- Needed: 50,000 a year, one per processor heatsink.
- It takes 165 W from the processor's lid through grease and passes it to four flattened heat pipes and the aluminium frame behind it. It is soldered to both.
- The side facing the lid must end up flat within 0.05 mm.
- Frame: 78 x 108 mm, datum at its centre, x across.
- Pipe beds in the frame reach out to y = ±41.6 and must be covered.
- Keep clear of the nuts' 7 mm flared ends at (34.5, -49) and (-34.5, 49), which have 0.15 mm of sideways play.
- Keep clear of the recesses 8.4 mm wide, centred on (±34.5, 0) and open to the sides.
- Keep clear of the oblong holes at (34.5, 48.3) and (-34.5, -48.3), which start at y = ±43.2.

Copper, because the heat enters over the lid and has to spread to pipes that lie side by side with gaps between them. One millimetre is enough with pipes directly behind it, and the plate still weighs about 70 g.

It follows the frame 0.1 mm inside its edge, so a slightly shifted plate doesn't stand proud. Four corner notches and two side bays clear the nuts and holes. At the oblong holes the notch begins at y = 42.5, which leaves 0.9 mm of cover beyond the pipe beds. At the corner nuts it begins at 44.8.

The plate is blanked from levelled 1.2 mm strip with the burr away from the frame, where the fly-cut removes it. Copper and aluminium shrink differently as the solder cools and the pair bows, so flatness can't come from the strip. The face is fly-cut to 1 mm after soldering, then nickel-plated.

The model, in CadQuery:

```python
"""Contact plate."""

from math import hypot
import cadquery as cq

BASE_W, BASE_L = 78, 108
PLATE_T = 1
STUD_X = 34.5
STUD_Y = 49
PLATE_INSET = 0.1
PLATE_R = 0.6
NOTCH_R = 3
RECESS_R = 4.2
POST_NOTCH_Y = 42.5
BAY_R = RECESS_R - PLATE_INSET


def plate_outline():
    """Cut back at the four corners and at the two middle nuts."""
    x, y, cut, nut_y = BASE_W / 2 - PLATE_INSET, BASE_L / 2 - PLATE_INSET, STUD_X - RECESS_R, STUD_Y - RECESS_R
    side = [(cut, -y, PLATE_R), (cut, -nut_y, NOTCH_R), (x, -nut_y, PLATE_R),
            (x, -RECESS_R, PLATE_R), (cut, -RECESS_R, BAY_R), (cut, RECESS_R, BAY_R), (x, RECESS_R, PLATE_R),
            (x, POST_NOTCH_Y, PLATE_R), (cut, POST_NOTCH_Y, NOTCH_R), (cut, y, PLATE_R)]
    return side + [(-u, -v, r) for u, v, r in side]


def at_corner(edge, corners):
    """Whether an upright edge stands on one of the corners."""
    c = edge.Center()
    return any(hypot(c.x - x, c.y - y) < 1e-3 for x, y in corners)


outline = plate_outline()
plate = cq.Workplane("XY").polyline([(x, y) for x, y, _ in outline]).close().extrude(PLATE_T)

for radius in (NOTCH_R, BAY_R, PLATE_R):
    corners = [(x, y) for x, y, r in outline if r == radius]
    plate = plate.edges("|Z").filter(lambda e: at_corner(e, corners)).fillet(radius)

result = plate
```
